- Links a carriage's guide shoe, which runs inside a covered beam, with the carriage's fork outside.
- Datum: top face of the shoe, above the rail's centre line, at the carriage's middle; y along travel, z outward.
- Shoe: steel plate 15 thick, 80 wide, reaching at least 125 each way from the datum. This part is welded to it. Beside it stand four M8 screw heads, 13 across: 25 to each side of the centre line, at 40 and 90 from the datum toward one end.
- Beam cover at z = 12, with a slot 42 wide. Two rubber lips close it, meet in its middle and slide along both sides of this part at up to 150 mm/s.
- Fork plate, 25 thick, with its inner face at z = 34. It slides on sideways and needs 4 free, which is shimmed later. M12 bolts at y = ±19 and ±57; 16 mm pins at y = ±87.
- Worst load: 17 kN across the travel, at the fork.
- 240 a year.

The part must be strong across the travel, yet narrow enough for the slot and kind to the lips.

It is a block of S355, 30 mm wide, leaving 6 mm to each slot edge, and 30 mm high, leaving the 4 mm to shim. Both ends taper to a point over 25 mm, with 3 mm at the tip and 20 mm at the shoulders, so the lips part gradually in either direction. It is sawn from bright-drawn 30 mm square bar, and the points are milled to Ra 1.6. A laser is at its limit in steel this thick, and its rough edge would wear the lips.

The length, 234 mm over the rounded tips, holds four bolts and two pins with the points beyond them. The pins take the side load: 8.5 kN each, 42 MPa in shear. At the shoe, the points add little, so the foot counts as about 200 × 30 mm: 17 kN × 34 mm over that is 19 MPa.

The weld bears more. It needs a fillet of 5 mm throat along both sides, left out for 20 mm at each screw head, where there is only 3.5 mm of room. That leaves about 150 mm a side: 26 MPa from bending and 11 MPa from shear, 28 MPa together, which is low for S355.

The bolt holes are blind, so they do not break into the shoe. They are drilled after welding, and the pin holes are reamed with the fork in place.

CAD program (build123d, mm):

```python
"""Shoe rib. The brief's datum lies at x = 720, y = 0, z = 187 here."""

from collections import namedtuple
from dataclasses import dataclass, replace
from math import radians, tan
from build123d import *

CUT = Mode.SUBTRACT
Via = namedtuple("Via", "u v")  # in an outline: a point that an arc passes through
Guide = namedtuple("Guide", "rail_w rail_h block_w height block_l holes block_screw rail_screw rail_grip pitch")
Bar = namedtuple("Bar", "width bed shoulder")
PITCH = {3: 0.5, 4: 0.7, 5: 0.8, 6: 1, 8: 1.25, 10: 1.5, 12: 1.75, 16: 2}  # ISO 261
GUIDE_35 = Guide(34, 29, 70, 55, 112, (50, 50), 8, (8, 30), 17, 80)
BEAM_BAR = Bar(45, 20, 5)
BOX_H = 200
BEAM_RAIL_X = 720
SHOE_T = 15
SHOE_CHANNEL = 3
SHOE_RIB = (30, 30, 240)
FITTING_T = 4
YOKE_T = 25
SHOE_Z = BOX_H / 2 + BEAM_BAR.bed + GUIDE_35.height - SHOE_CHANNEL
YOKE_Z = SHOE_Z + SHOE_T + SHOE_RIB[1] + FITTING_T
PLANES = {"x": Plane.YZ, "y": Plane.XZ, "z": Plane.XY}
WAYS = {"+x": (1, 0, 0), "-x": (-1, 0, 0), "+y": (0, 1, 0), "-y": (0, -1, 0), "+z": (0, 0, 1), "-z": (0, 0, -1)}


def about(size, middle=0):
    return (middle - size / 2, middle + size / 2)


def mid(span):
    return sum(span) / 2


def grid(us, vs):
    return [(u, v) for u in us for v in vs]


def level(axis, at):
    return PLANES[axis].offset(-at if axis == "y" else at)


def seat(way, at, spot=(0, 0), along=None):
    """A place on a face that looks that way."""
    plane = level(way[1], at)
    return Plane(plane.from_local_coords(spot), x_dir=WAYS[along] if along else plane.x_dir, z_dir=WAYS[way]).location


def outline(points, inset=0):
    """A sketch through corners (u, v) or (u, v, radius)."""
    with BuildSketch() as sketch:
        with BuildLine():
            for a, b, c in zip(points, points[1:] + points[:1], points[2:] + points[:2]):
                if isinstance(b, Via):
                    ThreePointArc(a[:2], tuple(b), c[:2])
                elif not isinstance(a, Via):
                    Line(a[:2], b[:2])
        make_face()
        for corner in points:
            if len(corner) == 3:
                fillet(sketch.vertices().sort_by_distance((*corner[:2], 0))[0], corner[2])
        if inset:
            offset(amount=-inset, kind=Kind.INTERSECTION)
    return sketch.sketch


def pad(axis, span, points, mode=Mode.ADD, inset=0):
    extrude(level(axis, min(span)) * outline(points, inset), amount=abs(span[1] - span[0]), dir=WAYS["+" + axis], mode=mode)


def pins(places, d, span, mode=Mode.ADD):
    with Locations(*[place * Pos(0, 0, mid(span)) for place in places]):
        Cylinder(d / 2, abs(span[1] - span[0]), mode=mode)


def turned(points, mode=Mode.ADD):
    """Revolves corners (r, z) about z."""
    revolve(Plane.XZ * outline(points), Axis.Z, mode=mode)


@dataclass(frozen=True)
class Screws:
    """A pattern of equal screws. A seat lies under a head; the thread begins grip below it."""

    d: int
    length: int
    grip: float
    seats: list
    head: str = "Cap"

    def moved(self, *places):
        return replace(self, seats=[place * own for place in places for own in self.seats])


def screws(d, length, grip, way, at, spots, head="Cap"):
    return Screws(d, length, grip, [seat(way, at, spot) for spot in spots], head)


def dowels(d, length, way, at, spots):
    return screws(d, length, 0, way, at, spots, "Dowel")


def ream(*patterns):
    for pattern in patterns:
        pins(pattern.seats, pattern.d, (-pattern.length - 2, 1), CUT)


def tap(*patterns):
    for pattern in patterns:
        r, pitch = pattern.d / 2, PITCH[pattern.d]
        core, start, thread = r - pitch / 2, 1 - pattern.grip, -pattern.length - 2 * pitch
        floor = thread - 2 * pitch
        with BuildPart(mode=Mode.PRIVATE) as hole:
            turned([(0, start), (r, start), (r, thread), (core, thread), (core, floor), (0, floor - core / tan(radians(59)))])
        with Locations(*pattern.seats):
            add(hole.part, mode=CUT)


YOKE_BOLTS = screws(12, 45, YOKE_T + FITTING_T, "+z", YOKE_Z + YOKE_T, grid([BEAM_RAIL_X], (-57, -19, 19, 57)))
YOKE_DOWELS = dowels(16, 45, "+z", YOKE_Z + YOKE_T, grid([BEAM_RAIL_X], about(174)))


def rib_outline(x=BEAM_RAIL_X, y=0):
    """Pointed at both ends, to part the slot's lips."""
    (left, right), (head, foot), nose = about(SHOE_RIB[0], x), about(SHOE_RIB[2], y), 25
    return [(x, head, 3), (right, head + nose, 20), (right, foot - nose, 20), (x, foot, 3), (left, foot - nose, 20), (left, head + nose, 20)]


with BuildPart() as part:
    pad("z", (SHOE_Z + SHOE_T, YOKE_Z - FITTING_T), rib_outline())
    tap(YOKE_BOLTS)
    ream(YOKE_DOWELS)

result = part.part
```
